On the arm's side of an elbow orthosis, a screw head stands out from a flat hinge plate. A soft pad will be stuck over the area, and the wearer must not feel the head through it.

- Plate: round, 30.5 mm radius about the screw, with a nose 36 mm wide that reaches 66 mm from the screw's axis.
- Two curved slots run through the plate, between 22.5 and 28.5 mm from the screw's axis. The pins that limit the elbow's travel slide in them, and end 0.1 mm below the plate's face. A light spring draws each pin into its notch, and nothing may hold it back.
- Screw head: 14.5 mm diameter, 2 mm high, flat on top.
- The pad above is 4 mm thick, closed, and 60 mm long from the same axis.
- Needed: a level base for that pad, which holds to both the plate and the pad.
- Only light pressure from the arm.
- The screw must stay free of the part when it is tightened.
- Five a year, worn indoors against a warm arm.

The part fills the step round the screw head, so its thickness is the head's own height, 2 mm. Thinner, and the head would press through the pad; thicker, and the pad would sag into a hole.

I cut it from foam sheet that is self-adhesive on both faces, one for the plate and one for the pad. It needs no fasteners, weighs almost nothing and gives with the arm. A laser cuts the flat outline without a die, which suits five a year.

The outline follows the plate's 30.5 mm dial and 36 mm nose, so no edge hangs over. It ends at 60 mm, level with the pad that lies on it. The hole is 15.5 mm across, which leaves 0.5 mm round the head: enough to place it by hand, and too little for the pad to sink in.

Left bare, the adhesive would lie over the plate's two slots, 0.1 mm from the tips of the stop pins. A pin that sticks to it may not spring back into its notch, and the elbow then runs past its set limit. So a ring of polyester film, 0.05 mm thick, covers the adhesive that faces the plate, from 22 to 29 mm from the screw's axis. That is 0.5 mm past the slots on either side, and a full ring covers both along their whole length. It is laid on before the part goes on the plate, with an even 1.5 mm of adhesive left showing along the dial's edge. Nearly three quarters of that face keeps its adhesive.

The part in OpenSCAD (millimetres):

```openscad
// Pad liner. Levels the inner plate with the pivot screw's flat head.

$fn = 180;

PIVOT_HEAD_D = 14.5;
PIVOT_HEAD_T = 2;
DIAL_R = 30.5;
NOSE_W = 36;
NOSE_CORNER = 9;
NOSE_BULGE = 3;
ELBOW_PAD_L = 60;
LINER_T = PIVOT_HEAD_T;
eps = 0.01;

function polar(radius, degrees, centre = [0, 0]) =
    centre + radius * [cos(degrees), sin(degrees)];

// The dial with its nose along +x.
module teardrop(radius, length, width = NOSE_W) {
    nose_r = (pow(width / 2, 2) + pow(NOSE_BULGE, 2)) / (2 * NOSE_BULGE);
    half_angle = asin(width / 2 / nose_r);
    steps = 32;

    offset(r = NOSE_CORNER) offset(delta = -NOSE_CORNER)
        hull() {
            circle(radius);
            polygon([for (i = [0 : steps])
                polar(nose_r, half_angle * (2 * i / steps - 1), [length - nose_r, 0])]);
        }
}

// Not modelled: a ring of 0.05 mm polyester film, 22 to 29 mm from the axis, keeps the adhesive on the plate's side off the stop pins
difference() {
    linear_extrude(LINER_T) teardrop(DIAL_R, ELBOW_PAD_L);
    translate([0, 0, -eps])
        cylinder(r = PIVOT_HEAD_D / 2 + 0.5, h = LINER_T + 2 * eps);
}
```
